A sprung wheel carrier on a table robot slides up and down on two upright pins, 48 mm apart; with two carriers that makes four pins a year. Heights are from the top of the 3.04 mm base plate, which has a reamed 5 mm hole for each pin. The plastic carrier is 35 mm high with 5 mm bores, and rests with its underside at 5 mm. It must float 3 mm each way.

The pin gives the lower stop. The upper stop is a separate cap, held on the pin's end at 43 mm by an M3 screw that reaches 9.5 mm into it. A bump can put 50 N on the wheel, 22.5 mm to one side of the pins' line. The pins have to stand square and come out for repair.

The pin is a guide, a stop and a post in one, so I turn it from stainless bar, which gives the plastic a smooth running face.

A 10 mm foot, 2 mm high, stands the pin square on the plate and stops the carrier after 3 mm of drop. Under it a 4.97 mm spigot locates in the reamed hole. The spigot is 2.6 mm long, shorter than the plate is thick, so an M3 screw and washer from below clamp the plate and not the spigot.

The shank is 4.9 mm, 0.1 mm under the bore, and ends at 43 mm. Both ends are tapped M3, 11 mm deep. The weakest section is just above the foot, where the lower thread hollows the shank. Each pin takes half of 50 x 22.5 N mm, or 562 / 9.9 = 57 MPa, which the steel carries easily.

The part in CadQuery (millimetres):

```python
"""Guide pin. Stands on a foot, with a spigot in a reamed hole of the base."""

import cadquery as cq

TIGHT = 0.03
PITCH = {2: 0.4, 2.5: 0.45, 3: 0.5, 4: 0.7, 5: 0.8}
BASE_TOP = 8
TRACKER_D = 58
CARRIER_HALF = 19
TRACKER_Z = TRACKER_D / 2
FLOAT = 3
PIN_D = 5
PIN_FOOT_H = 2
PIN_SPIGOT = 2.6
PIN_TOP = TRACKER_Z + CARRIER_HALF + FLOAT


def turned(points):
    """A solid turned about z, from (radius, z) points."""
    return cq.Workplane("XZ").polyline(points).close().revolve(360, (0, 0), (0, 1))


def tap(d, depth):
    """A blind thread, with the tap drill's run-out and point under it."""
    core, floor = (d - PITCH[d]) / 2, -depth - 3 * PITCH[d]
    return turned([(0, 0), (d / 2, 0), (d / 2, -depth), (core, -depth), (core, floor), (0, floor - 0.6 * core)])


top = PIN_TOP - BASE_TOP
edge = 0.2
spigot_r = (PIN_D - TIGHT) / 2
pin_r = (PIN_D - 0.1) / 2

pin = turned([
    (0, -PIN_SPIGOT),
    (spigot_r - edge, -PIN_SPIGOT),
    (spigot_r, -PIN_SPIGOT + edge),
    (spigot_r, 0),
    (5, 0),
    (5, PIN_FOOT_H),
    (pin_r, PIN_FOOT_H),
    (pin_r, top - edge),
    (pin_r - edge, top),
    (0, top),
])
hole = tap(3, 11)
pin = pin.cut(hole.rotate((0, 0, 0), (1, 0, 0), 180).translate((0, 0, -PIN_SPIGOT)))
pin = pin.cut(hole.translate((0, 0, top)))

result = pin
```
